A child holds a toy's leash by an oval loop, and this is its upper half, meeting a lower half at the seam plane; 100,000 a year. The datum is the centre of the loop's round end, in the seam plane: at -27 degrees a circuit board of 18 x 9.2 x 1 mm stands across with its back 15.1 mm out, and in front of it an 8 mm button with a 9.4 mm flange, whose outer face lies 20.4 mm out, must slide radially. At 58 degrees a 2.6 mm cord enters, with a 6.4 mm knot inside that takes the child's tugs; the button may be pressed with 50 N, the finger opening must be at least 45 x 24 mm, and the mould has no side cores. The lower half has four sockets of 4.32 mm, 1.2 mm deep, which lie 1.25 and 23.25 mm from the datum toward the loop's other end and 18.6 mm to each side; through them come 2.2 x 9.5 mm tapping screws, whose heads seat 4.3 mm below the seam.

Button and cord both lie in the seam plane, so each half forms half of their holes and the mould opens straight. The half is ABS with a 1.3 mm wall, 7 mm high, and its outer edges are rounded to 3.4 mm for the hand. The loop measures 72 x 47.5 mm round an opening of 54.5 x 27 mm.

- Two slotted posts hold the board's ends and back it up, so they share the button's 50 N with the lower half.
- A collar about 3 mm long guides the button and stops its flange.
- The loop's wall runs on across the hollow cord boss. The 6.4 mm knot lies against it, round a 2.8 mm hole, so tugs don't reach the wires.

Four bosses with 4.2 mm spigots line up the halves and take screws from below, so the top stays clean.

The part in CadQuery (millimetres):

```python
"""Upper handle. The origin is the loop's middle, in the seam plane, and Z points up, away from the lower half.
The brief's datum, the centre of the round end, lies at X = 12.25; angles count from X toward Y."""

import math
import cadquery as cq

DRAFT = 0.8
LEAD_IN = 0.4
RUN = 0.2
SCREW_PILOT = 1.7
SCREW_HEAD = 4.2
CORD = 2.6
HANDLE = (72, 47.5, 14)
HANDLE_HOLE = (54.5, 27)
HANDLE_HOLE_X = -1.5
HANDLE_ROUND, HANDLE_WALL = 3.4, 1.3
BOSS_WAY = 58
BOSS = (14, 8, 10, 11)
BUTTON_WAY = -27
BUTTON_D = 8
HANDLE_SCREWS = [(x, y) for x in (-11, 11) for y in (-18.6, 18.6)]
HANDLE_BOARD = (18, 9.2, 1)
HANDLE_BOARD_R = 15.1
BUTTON_GUIDE = 3


def polar(at, r, angle):
    return at[0] + r * math.cos(math.radians(angle)), at[1] + r * math.sin(math.radians(angle))


def peg(at, z0, z1, d, draft=DRAFT):
    """A round boss or hole of diameter d at z0 that narrows toward z1."""
    foot, way, high = cq.Vector(*at, z0), cq.Vector(0, 0, math.copysign(1, z1 - z0)), abs(z1 - z0)
    if draft:
        return cq.Solid.makeCone(d / 2, d / 2 - high * math.tan(math.radians(draft)), high, foot, way)
    return cq.Solid.makeCylinder(d / 2, high, foot, way)


def shank(body, at, z0, z1, d):
    """A plain pin with a lead-in at its end."""
    neck = z1 - math.copysign(LEAD_IN, z1 - z0)
    return body.union(peg(at, z0, neck, d, 0)).union(peg(at, neck, z1, d, 35))


def bore(body, at, z0, z1, d):
    """A plain hole with a lead-in at its mouth."""
    mouth = peg(at, z0, z0 + math.copysign(LEAD_IN, z1 - z0), d + 1.5 * LEAD_IN, 40)
    return body.cut(peg(at, z0, z1, d, 0)).cut(mouth)


def pilot(body, at, z0, z1):
    """A cored hole for a tapping screw, with its lead-in at z0."""
    body = body.cut(peg(at, z0, z1, SCREW_PILOT + 0.06, 0.55))
    return bore(body, at, z0, z0 + math.copysign(LEAD_IN, z1 - z0), SCREW_PILOT + 0.06)


def wedge(xs, ys, z0, z1, draft=DRAFT):
    """A block over two spans at z0 that narrows toward z1."""
    long, wide = xs[1] - xs[0], ys[1] - ys[0]
    inset = abs(z1 - z0) * math.tan(math.radians(draft))
    return (
        cq.Workplane("XY", origin=(sum(xs) / 2, sum(ys) / 2, z0))
        .rect(long, wide)
        .workplane(offset=z1 - z0)
        .rect(long - 2 * inset, wide - 2 * inset)
        .loft(ruled=True)
    )


def span(middle, size):
    return middle - size / 2, middle + size / 2


ARC_AT, ARC_R = ((HANDLE[0] - HANDLE[1]) / 2, 0), HANDLE[1] / 2


def radial(way, r=0):
    """A plane whose Z points out of the handle's end, and whose Y is up."""
    return cq.Plane(
        cq.Vector(*polar(ARC_AT, r, way), 0),
        cq.Vector(*polar((0, 0), 1, way + 90), 0),
        cq.Vector(*polar((0, 0), 1, way), 0),
    )


def to_button(part):
    """Turns a part from the X axis to the button's way, about the round end's centre."""
    return part.rotate((0, 0, 0), (0, 0, 1), BUTTON_WAY).translate((*ARC_AT, 0))


def handle_ring(inset):
    high = HANDLE[2] / 2 - inset
    lean = high * math.tan(math.radians(1.5))
    long, wide = HANDLE[0] - 2 * inset, HANDLE[1] - 2 * inset
    hole_long, hole_wide = HANDLE_HOLE[0] + 2 * inset, HANDLE_HOLE[1] + 2 * inset
    hole = (
        cq.Workplane("XY", origin=(HANDLE_HOLE_X, 0, 0))
        .slot2D(hole_long, hole_wide)
        .workplane(offset=high)
        .slot2D(hole_long + 2 * lean, hole_wide + 2 * lean)
        .loft(ruled=True)
    )
    return (
        cq.Workplane("XY")
        .slot2D(long, wide)
        .workplane(offset=high)
        .slot2D(long - 2 * lean, wide - 2 * lean)
        .loft(ruled=True)
        .cut(hole)
        .faces(">Z")
        .edges()
        .fillet(HANDLE_ROUND - inset)
    )


def cord_boss(inset):
    """Half of the flared boss with its collar, or of the hollow in it. The ring's wall runs on across the hollow, as the knot's seat."""
    root, neck, collar, long = BOSS
    if inset:
        points = [(CORD / 2 + 0.1, -3), (CORD / 2 + 0.1, 0.3), (root / 2 - 3.2, 0.3), (CORD / 2 + 1.2, long / 2), (CORD / 2 + 1.2, long - 2), (CORD / 2 + 0.1, long - 2), (CORD / 2 + 0.1, long + 1)]
    else:
        points = [(root / 2 - 1.4, -1), (root / 2 - 1.4, 0.5), (neck / 2, long - 3), (neck / 2, long - 2.4), (collar / 2, long - 2), (collar / 2, long - 0.6), (collar / 2 - 0.6, long)]
    half = (
        cq.Workplane("XZ")
        .polyline([(0, points[0][1]), *points, (0, points[-1][1])])
        .close()
        .revolve(180, (0, 0, 0), (0, 1, 0))
    )
    return half.val().moved(cq.Location(radial(BOSS_WAY, ARC_R)))


def button_hole():
    return (
        cq.Workplane(radial(BUTTON_WAY, ARC_R - BUTTON_GUIDE - 0.5))
        .circle((BUTTON_D + RUN) / 2)
        .extrude(2 * BUTTON_GUIDE)
    )


roof = HANDLE[2] / 2 - HANDLE_WALL / 2
fittings = cq.Workplane("XY")
for at in HANDLE_SCREWS:
    fittings = fittings.union(peg(at, roof, 0, SCREW_HEAD + 0.4))
for aside in (1, -1):
    post = wedge((HANDLE_BOARD_R - 4, HANDLE_BOARD_R + HANDLE_BOARD[2] + 1.3), span(aside * HANDLE_BOARD[0] / 2, 3), roof, 0)
    fittings = fittings.union(to_button(post))
collar = wedge((ARC_R - BUTTON_GUIDE - 0.08, ARC_R), span(0, BUTTON_D + 2 * HANDLE_WALL), roof, 0)  # the button's collar
fittings = fittings.union(to_button(collar)).intersect(handle_ring(HANDLE_WALL / 2))

slot = wedge(span(HANDLE_BOARD_R + HANDLE_BOARD[2] / 2, HANDLE_BOARD[2] + 0.2), span(0, HANDLE_BOARD[0] + 0.3), 0, HANDLE_BOARD[1] / 2 + 0.1, 0.6)
half = (
    handle_ring(0)
    .union(cord_boss(0))
    .cut(handle_ring(HANDLE_WALL))
    .cut(cord_boss(1))
    .union(fittings)
    .cut(button_hole())
    .cut(to_button(slot))
)
for at in HANDLE_SCREWS:
    half = shank(half, at, 0, -1, SCREW_HEAD)
    half = pilot(half, at, -1, HANDLE[2] / 2 - 1.2)

result = half
```
